On a throttle valve sits an elbow that turns by hand and takes a 4 mm air tube sideways. Heights are from the port's face, along the valve's axis.

The valve body's shanks measure 10.55 mm below and 11.55 mm above. They carry O-rings of 1 mm cord in grooves with floors of 9.2 mm (z = 4.4 to 5.7) and 10.2 mm (z = 14 to 15.3). Between z = 6.3 and 13.3 the body is waisted to 9 mm, and air comes out there. An 11.5 mm collar, top at z = 3.6, and a hexagon, underside at 15.9, hold the elbow. It is pushed on from below, over the fitted O-rings.

The tube is gripped by a bought barbed cartridge, 4.9 mm long, for a 7 mm seat, whose barbs stand 0.15 mm over it in diameter, with a 3.5 x 7.5 mm seal behind.

It sees 1.0 MPa and up to 60 °C. Quantity: 2,000 yearly.

Two crossing bores and a socket suit a moulding: two halves that part through both axes, with three side cores. The cartridge's barbs stretch the socket by 0.15/7, about 2.2%, so I choose unfilled acetal, which yields only near 9%. The seat is held to ±0.045 mm to keep the bite when warm.

The bores are 10.8 and 11.8 mm, which squeeze both O-rings by a fifth and leave 0.25 mm of play on the shanks. Height is 12.05 mm in a space of 12.3 mm, so it turns freely. The bore is already wide where the socket's hole opens, so the lower O-ring passes that edge untouched.

Outside it is 14.2 mm. A shallow panel on each side leaves 0.9 mm of wall: 1.0 · 5.9/0.9 = 6.6 MPa. The 9 mm socket stands on a 6 mm neck stiffened by crossed ribs. Inside, a 4.2 mm step ends at 10.4 mm depth and stops the tube.

The part in FreeCAD (millimetres):

```python
"""Elbow. The push-in socket takes 4 mm tube."""

from math import radians, tan
import FreeCAD as App
import Part
from FreeCAD import Vector

EDGE = 0.3  # usual chamfer and lead-in
VALVE_HEX_Z = 15.9
RING_TOP = 3.6
LOW_BORE, HIGH_BORE, ELBOW_PLAY = 10.8, 11.8, 0.25  # the elbow's bores, and its play on the shanks and between collar and hexagon
WAIST_Z = 6.3
WAIST_TOP = 13.3
PIN_DRAFT = 0.6
ELBOW_Z, ELBOW_TOP = RING_TOP + ELBOW_PLAY / 2, VALVE_HEX_Z - ELBOW_PLAY / 2
ELBOW_STEP_Z = 8.8
ELBOW_LOW_D = 13.7
ELBOW_D = 14.2
SOCKET_Z, SOCKET_D, SOCKET_FROM, SOCKET_TO, SOCKET_NECK_D, RIB_T, RIB_SPAN = 11.2, 9, 9.5, 18.4, 6, 1.2, 7.4
CASSETTE_SEAT_D, CASSETTE_SEAT_L, TUBE_STOP_D, TUBE_STOP_L, PASSAGE_D = 7, 7.6, 4.2, 10.4, 3
PANEL_W, PANEL_H, PANEL_Z, PANEL_DEPTH = 6.2, 4, 12.2, 0.3


def half_section(outside):
    """Half the section of a round piece, between its contour and its axis."""
    points = [(d / 2, z) for d, z in outside] + [(0, outside[-1][1]), (0, outside[0][1])]
    points.append(points[0])
    return Part.Face(Part.makePolygon([Vector(x, 0, z) for x, z in points]))


def revolved(outside):
    """A round piece about the Z axis."""
    return half_section(outside).revolve(Vector(0, 0, 0), Vector(0, 0, 1), 360)


def drafted(d, depth):
    """The diameter of a cored hole at a depth below its mouth."""
    return d - 2 * depth * tan(radians(PIN_DRAFT))


SOCKET_PLANE = App.Placement(Vector(0, 0, SOCKET_Z), App.Rotation(Vector(0, 1, 0), -90)).toMatrix()
ELBOW_OUT = [(ELBOW_LOW_D - 2 * EDGE, ELBOW_Z), (ELBOW_LOW_D, ELBOW_Z + EDGE), (ELBOW_LOW_D, ELBOW_STEP_Z - 0.2), (ELBOW_D, ELBOW_STEP_Z), (ELBOW_D, ELBOW_TOP - EDGE), (ELBOW_D - 2 * EDGE, ELBOW_TOP)]
ELBOW_IN = [(LOW_BORE, ELBOW_Z), (LOW_BORE, WAIST_Z),
            (HIGH_BORE - 0.1, ELBOW_STEP_Z + EDGE), (HIGH_BORE, WAIST_TOP),  # wide at the socket's hole, which the lower O-ring passes
            (HIGH_BORE, ELBOW_TOP - EDGE), (HIGH_BORE + EDGE, ELBOW_TOP)]
SOCKET_OUT = [(SOCKET_NECK_D, 0), (SOCKET_NECK_D, SOCKET_FROM - EDGE), (SOCKET_D - EDGE, SOCKET_FROM), (SOCKET_D, SOCKET_FROM + EDGE), (SOCKET_D, SOCKET_TO)]
TUBE_STOP_Z, CASSETTE_FLOOR_Z = SOCKET_TO - TUBE_STOP_L, SOCKET_TO - CASSETTE_SEAT_L
SOCKET_IN = [(drafted(PASSAGE_D, TUBE_STOP_Z), 0), (PASSAGE_D, TUBE_STOP_Z), (drafted(TUBE_STOP_D, CASSETTE_FLOOR_Z - TUBE_STOP_Z), TUBE_STOP_Z), (TUBE_STOP_D, CASSETTE_FLOOR_Z),
             (drafted(CASSETTE_SEAT_D, CASSETTE_SEAT_L - EDGE), CASSETTE_FLOOR_Z), (CASSETTE_SEAT_D, SOCKET_TO - EDGE), (CASSETTE_SEAT_D + EDGE, SOCKET_TO)]
bored = True

elbow = revolved(ELBOW_OUT)
socket = revolved(SOCKET_OUT)
# ribs on the neck
ribs = [Part.makeBox(w, h, SOCKET_FROM + EDGE, Vector(-w / 2, -h / 2, 0))
        for w, h in [(RIB_SPAN - 1, RIB_T), (RIB_T, RIB_SPAN)]]
elbow = elbow.multiFuse([s.transformed(SOCKET_PLANE) for s in [socket] + ribs]).removeSplitter()

# the sunk panel on each side
panel = Part.makeBox(PANEL_W, ELBOW_D / 4, PANEL_H, Vector(-PANEL_W / 2, -ELBOW_D / 2, PANEL_Z - PANEL_H / 2))
panel = panel.makeFillet(EDGE, [e for e in panel.Edges if e.BoundBox.YLength > 1])
panel = panel.cut(Part.makeCylinder(ELBOW_D / 2 - PANEL_DEPTH, ELBOW_TOP))
elbow = elbow.cut(panel).cut(panel.mirror(Vector(0, 0, 0), Vector(0, 1, 0)))

if bored:
    elbow = elbow.cut(revolved(ELBOW_IN))
    elbow = elbow.cut(revolved(SOCKET_IN).transformed(SOCKET_PLANE))

result = elbow.removeSplitter()
Part.show(result)
```
